A hub joins a plastic blade disc to a motor shaft that points down out of a sealed cup. Heights count up from the shaft's end, where the disc's upper face also lies. The shaft is 8 mm across, with an M4 thread in its end for a screw and a 15 mm washer. A flat, 3.5 from the centre, runs from 6.5 to 11.5. The disc centres in a collar of 40.2 bore, 2 high, and takes three M4 x 8 screws through its 3 mm plate on a 31 mm circle. Round the shaft, the cup's seal nose, 20.6 across, comes down to 13, and its floor is at 18. Motor screw heads hang to 14.8 and come in to a radius of 15.2. Torque is 0.15 N m, with peaks of 0.23, at 3,000 rpm. Grass winds round everything here. 60,000 a year.

At 3,000 rpm the disc must run true, so bore, rim and face want to be cut on one axis. The hub is turned from 6061 bar. Aluminium is light, does not rust in wet grass and takes threads.

The flange is 40 mm across to fit the disc's collar, and 6 thick, so the three M4 screws get 5 mm of thread. Above it the neck is only 25 across, 2.7 mm inside the motor's screw heads. An M4 set screw through the neck at 9 mm stands on the shaft's flat and takes the torque, 0.23 / 0.0035 = 66 N at the peak. The screw and washer in the shaft's end carry the hub.

The neck rises to 16.5 and is hollowed to 21.8 mm across, so its rim overlaps the seal nose with about 0.6 mm all round. Grass has to turn two corners before it reaches the lip seal.

The part in CadQuery (millimetres):

```python
"""Disc hub. The shaft's end, from which the brief counts heights, lies at z = 91."""

import math
import cadquery as cq


def polar(r, degrees, about=(0, 0)):
    return about[0] + r * math.cos(math.radians(degrees)), about[1] + r * math.sin(math.radians(degrees))


DISC_TOP = 91
HUB_R = 20
HUB_BOLTS = [polar(15.5, 120 * k) for k in range(3)]
HUB_FLANGE, HUB_NECK, HUB_TOP, HUB_RECESS, SET_SCREW_Z = DISC_TOP + 6, 12.5, 107.5, (10.9, 103.2), 100
HUB_PROFILE = [(HUB_R - 0.5, DISC_TOP), (HUB_R, DISC_TOP + 0.5), (HUB_R, HUB_FLANGE), (HUB_NECK, HUB_FLANGE), (HUB_NECK, HUB_TOP)]
SPINDLE_SHAFT = 8


(r, z), bore = HUB_RECESS, SPINDLE_SHAFT / 2
hub = (
    cq.Workplane("XZ")
    .polyline([(bore, DISC_TOP), *HUB_PROFILE, (r, HUB_TOP), (r, z), (bore + 0.4, z), (bore, z - 0.4)])  # its rim shields the lip seal
    .close()
    .revolve(360, (0, 0), (0, 1))
)
bolts = cq.Workplane("XY", origin=(0, 0, DISC_TOP)).pushPoints(HUB_BOLTS).circle(2).extrude(HUB_FLANGE - DISC_TOP)
set_screw = cq.Workplane("YZ", origin=(0, 0, SET_SCREW_Z)).circle(2).extrude(-HUB_NECK - 1)

result = hub.cut(bolts).cut(set_screw)
```
